At the end of a hydraulic balancer's 36 mm rod, this eye pulls on a robot's link arm with up to 52 kN and turns about 160° on its pin over the arm's full travel. From the pin's centre, the rod's end face stands 85 mm away and is joined by an M20 stud that enters 30 mm, while a bush 44 mm outside and 40 long runs on the pin in a fork 50 mm wide. The place is dusty, and 200 are needed a year.

The eye only has to turn a pull in a stud into a pull on a pin. I mill it from C45 plate, which takes a strong thread and needs no weld.

It is 46 mm thick, so it has 2 mm on each side in the fork and covers the whole bush. The head has a 44 mm radius round a 44 mm bore. That leaves 22 mm at each side: 52,000 / (2 × 22 × 46) = 26 N/mm².

The flanks taper to a flat 42 mm high, a little over the rod's size, where the rod seats. With the stud's hole taken out, 1,618 mm² remain there, at 32 N/mm². The M20 thread is 34 mm deep for the stud's 30, and its drilled hole still ends about 16 mm short of the bush. The finished eye is blackened.

CAD program (FreeCAD, mm):

```python
"""Rod eye."""

import math
import FreeCAD as App
import Part
from FreeCAD import Vector

LEAD = 0.5  # lead-in chamfer
PITCH = {3: 0.5, 4: 0.7, 5: 0.8, 6: 1, 8: 1.25, 10: 1.5, 12: 1.75, 16: 2, 20: 2.5, 24: 3}
TAP_DRILL = {3: 2.5, 4: 3.3, 5: 4.2, 6: 5, 8: 6.8, 10: 8.5, 12: 10.2, 16: 14, 20: 17.5, 24: 21}


def polar(r, angle):
    return Vector(r * math.cos(math.radians(angle)), r * math.sin(math.radians(angle)), 0)


def drill(shape, point, way, size, thread):
    """Cuts a tapped hole that starts at a point and goes that way."""
    r = TAP_DRILL[size] / 2
    depth = thread + math.ceil(3 * PITCH[size])
    shape = shape.cut(Part.makeCylinder(size / 2, thread, point, way))
    shape = shape.cut(Part.makeCylinder(r, depth, point, way))
    return shape.cut(Part.makeCone(r, 0, 0.6 * r, point + way * depth, way))


def machine(shape, d, width):
    """Cuts the bore right through, with its lead-in at the top."""
    r = d / 2
    shape = shape.cut(Part.makeCylinder(r, width + 1, Vector(0, 0, -1)))
    return shape.cut(Part.makeCone(r, r + LEAD, LEAD, Vector(0, 0, width - LEAD)))


PIN_D = 40
BUSH = (PIN_D, 44, 40)
ROD_Z = (-503, -85)
ROD_EYE_R = 44
ROD_EYE_W = 46
ROD_EYE_SHAPE = (ROD_EYE_R, -ROD_Z[1], 21)


def eye_outline(r, flat, half):
    neck = [polar(r, -60), Vector(flat, -half, 0), Vector(flat, half, 0), polar(r, 60)]
    edges = [Part.LineSegment(a, b).toShape() for a, b in zip(neck, neck[1:])]
    edges.append(Part.Arc(neck[-1], Vector(-r, 0, 0), neck[0]).toShape())
    return Part.Face(Part.Wire(edges))


eye = eye_outline(*ROD_EYE_SHAPE).extrude(Vector(0, 0, ROD_EYE_W))
eye = machine(eye, BUSH[1], ROD_EYE_W)
eye = drill(eye, Vector(-ROD_Z[1], 0, ROD_EYE_W / 2), Vector(-1, 0, 0), 20, 34)

result = eye
Part.show(result)
```
